This post closes the right rear corner of a steriliser's cabinet and presents the mains fittings: a snap-in switch needing 22 × 30 mm, a 12.5 mm fuse holder and an M16 cord gland. Measure outward from its inner side and up from the floor pan's underside. The side panel's inner face is 95.5 out. On the rear face a cover reaches 28 out and the side panel's flange starts at 72. M4 screws enter there: cover 16 out, at 80, 350 and 620 high; panel 82 out, at 80 and 590; deck 52 out, at 672. The deck's underside is at 688.5. The pan's side flange, 40 high, is welded inside the outer side and ends 20 ahead of the rear face. A 30 mm square rail, centred 62 out, butts on from 624 to 654; the electrics' wall is welded to the inner side. Feet reach brake pedals under the pan. It carries 680 N. Yearly need: 300.

Between the rear cover and the side panel's flange a strip of this post stays bare, from 28 to 72 mm out. Switch, fuse and cord gland all sit on its middle, 50 mm out, so they can be reached with every panel in place. The switch's opening leaves 11 mm of the strip on either side, and 13.75 mm of metal between it and the fuse's hole. The gland is low, 130 mm up.

The post is a channel folded from 2 mm 304 sheet: a 95.5 mm face, a 20 mm lip for the electrics' wall and a 45 mm cheek that overlaps the pan's flange by 25 mm. At the switch about 264 mm² is left, so the load gives 680 / 264 = 2.6 MPa.

Six 5.4 mm holes take clinch nuts, as the sheet is too thin for good M4 threads. The post ends at the pan's underside, which leaves room for a foot on the brake pedal. It stops 2.5 mm under the deck.

The part in OpenSCAD (millimetres):

```openscad
// Mains upright. z = 0 is the ground under the castors, 70 below the pan's underside, and outward is -x.
// The holes' places are given from the cabinet's middle, which lies 208 from the post's inner side.

$fn = 96;

HALF = 305;
DECK = 760;
SKIN = 1.5;
INSIDE = HALF - SKIN;
JAMB = 208;
UPRIGHT_T = 2;
JAMB_DEPTH = 20;
CHEEK = 45;
PAN_Z = 70;
REAR_H = DECK - 4 - PAN_Z;
COVER_SCREWS = [for (z = [150, 420, 690]) [224, z]];
PANEL_SCREWS = [for (z = [150, 660]) [290, z]];
DECK_SCREW = [260, 742];
ROCKER_HOLE = [22, 30];
CLINCH_HOLE = 5.4;  // for a self-clinching M4 nut
GLAND_AT = [258, 200];
MAIN_AT = [258, 595];
FUSE_AT = [258, 560];
REAR_NUTS = concat(COVER_SCREWS, PANEL_SCREWS, [DECK_SCREW]);
eps = 0.01;

// Cuts a hole along y that is centred on the place.
module bore(d, at, length = 30) {
    translate(at)
        rotate([90, 0, 0])
            cylinder(d = d, h = length, center = true);
}

// A rectangle from [x0, y0] to [x1, y1] with its two lower corners rounded.
module trough(x0, y0, x1, y1, r) {
    hull() {
        for (x = [x0 + r, x1 - r])
            translate([x, y0 + r])
                circle(r);
        translate([x0, y1 - 1])
            square([x1 - x0, 1]);
    }
}

// The section of a sheet with two legs, bent at an inner radius of so many thicknesses.
module folded(t, width, left, right, inner = 1) {
    difference() {
        trough(0, 0, width, right, (inner + 1) * t);
        trough(t, t, width - t, right + 1, inner * t);
        translate([-1, left])
            square([t + 1 + eps, right - left + 1]);
    }
}

// A corner channel, its face on y = 0 and its jamb on x = 0.
module upright(height) {
    width = INSIDE - JAMB;
    linear_extrude(height)
        folded(UPRIGHT_T, width, JAMB_DEPTH, CHEEK);
}

// it ends at the pan, which leaves room for a foot on the castor's pedal
module rear_upright() {
    difference() {
        translate([0, 0, PAN_Z])
            upright(REAR_H);
        for (n = REAR_NUTS)
            bore(CLINCH_HOLE, [n[0] - JAMB, 0, n[1]]);
    }
}

difference() {
    mirror([1, 0, 0])
        rear_upright();
    translate([JAMB - MAIN_AT[0], 0, MAIN_AT[1]])
        cube([ROCKER_HOLE[0], 10, ROCKER_HOLE[1]], center = true);
    for (h = [[16.3, GLAND_AT], [12.5, FUSE_AT]])
        bore(h[0], [JAMB - h[1][0], 0, h[1][1]]);
}
```
